We need a ring that fastens a leaf shutter to the front of a plate camera. The shutter's spigot goes through the lens panel, 1.2 mm of steel, and through a 2 mm aluminium frame with a 32.2 mm hole. It carries an M32 × 0.5 outside thread and ends 5.7 mm behind the panel's front face.

In the finished camera the ring lies at the rear, inside a bellows, where fingers hardly reach; the frame there is 50 mm wide. In use, people push the shutter's levers with up to 5 N at up to 41 mm from the axis, and the shutter must not turn. It should come off again for repair. Bare metal must not reflect light toward the plate. Yearly number: 1,000.

The levers can put 5 × 41 = 205 N mm on the shutter. Friction under the ring, at a mean radius of 18 mm, must resist 205 / 18 = 11.4 N, so with a friction of 0.15 about 76 N of clamping is enough. A fine thread gives that easily.

The ring is 2.5 mm thick, which uses all the spigot left behind panel and frame and ends flush with it: five pitches of thread. Its outside is 40 mm, so it bears on a band 3.9 mm wide round the frame's hole.

Because fingers can't grip it, it has two holes for a pin spanner in its rear face, 1.5 mm wide, 1.2 deep and 36.4 mm apart. They leave over 1 mm of metal on either side.

It is turned, bored and threaded from brass bar, as brass runs well on a fine thread, and is painted black.

The part in CadQuery (millimetres):

```python
"""Retaining ring. z = 0 is the face that bears on the frame, 3.2 mm behind the panel's front face; -z points to the rear."""

import cadquery as cq

MOUNT_D = 32

RETAINER_T = 2.5
RETAINER_HOLES = [(side * 18.2, 0, -RETAINER_T) for side in (1, -1)]
HOLE_D = 1.5
HOLE_DEPTH = 1.2

ring = cq.Workplane("XY").circle(20).circle(MOUNT_D / 2).extrude(-RETAINER_T)  # M32 x 0.5

# Blind holes with their drill points
r = HOLE_D / 2
drill = (
    cq.Workplane("XZ")
    .polyline([(0, 0), (r, 0), (r, HOLE_DEPTH), (0, HOLE_DEPTH + 0.6 * r)])
    .close()
    .revolve(360, (0, 0, 0), (0, 1, 0))
)
for at in RETAINER_HOLES:
    ring = ring.cut(drill.translate(at))

result = ring
```
